The tank of a crop sprayer has a filler on top and a drain below, with equal necks. One cap design closes both.

Datum: the neck's rim, on its axis; depths run towards the tank.

- The neck is 48 mm across its outside thread, pitch 3 mm, which runs from the rim to 11 mm. A wider shoulder follows at 16 mm.
- A flat gasket, 47 mm outside and 41 mm inside, lies on the rim and is squeezed to 1.6 mm. In the drain, a strainer's rim lies inside it.
- The filler's cap carries a breather, the drain's a hose elbow. Both have a G1/8 stud 6 mm long, on the axis.
- The filler's cap lifts off past a plate's edge, 33 mm from the axis.
- Opened by a gloved hand.
- Crop chemicals, sunlight; 400 a year.

With 400 caps a year a threaded mould wouldn't pay, so I turn the cap from black, UV-stabilised acetal bar. It stands up to wet service and cuts a clean thread. Plain acetal would chalk and crack in the sun.

The skirt is 58 mm outside, which leaves a 5 mm wall round the 48 mm thread and 4 mm to the plate's edge as the filler's cap lifts off. That is a good size for a gloved hand, but a wet glove slips on a skirt that is smooth all round. Twelve flutes therefore run along it, from the lower edge out through the top's chamfer, 1.5 mm deep and cut with an 8 mm ball-nosed cutter. They leave 3.5 mm of wall round the thread and don't add to the 58 mm.

The skirt is 17 mm deep inside. With the gasket squeezed to 1.6 mm its lower edge ends 15.4 mm below the rim, 0.6 mm short of the neck's shoulder. The cap therefore tightens on the gasket and not on the shoulder. The flat inner face presses gasket and strainer rim alike.

The top is 8 mm thick, so a G1/8 hole through its middle takes the full 6 mm stud of either fitting. The same cap can then serve filler and drain. Its outer top edge has a 2 mm chamfer.

CAD program (CadQuery, mm):

```python
"""Tank cap. The origin is on the axis, in the flat inner face, 1.6 mm outside the neck's rim; z points away from the tank."""

import cadquery as cq

EDGE = 0.5  # lead-in chamfer
PORT = 9.73
NECK_D = 48
LID_D, LID_DEPTH, LID_TOP = 58, 17, 8
FLUTES, FLUTE_D, FLUTE_DEPTH = 12, 8, 1.5  # grip for a wet glove

r, bore = LID_D / 2, NECK_D / 2
cap = (
    cq.Workplane("XZ")
    .polyline([(PORT / 2, 0), (bore, 0), (bore, EDGE - LID_DEPTH), (bore + EDGE, -LID_DEPTH), (r - EDGE, -LID_DEPTH), (r, EDGE - LID_DEPTH),
               (r, LID_TOP - 2), (r - 2, LID_TOP), (PORT / 2, LID_TOP)])
    .close()
    .revolve(360, (0, 0, 0), (0, 1, 0))
)

flutes = (  # the flutes run out at both ends
    cq.Workplane("XY")
    .polarArray(r - FLUTE_DEPTH + FLUTE_D / 2, 15, 360, FLUTES)
    .circle(FLUTE_D / 2)
    .extrude(3 * LID_DEPTH / 2, both=True)
)

result = cap.cut(flutes)
```
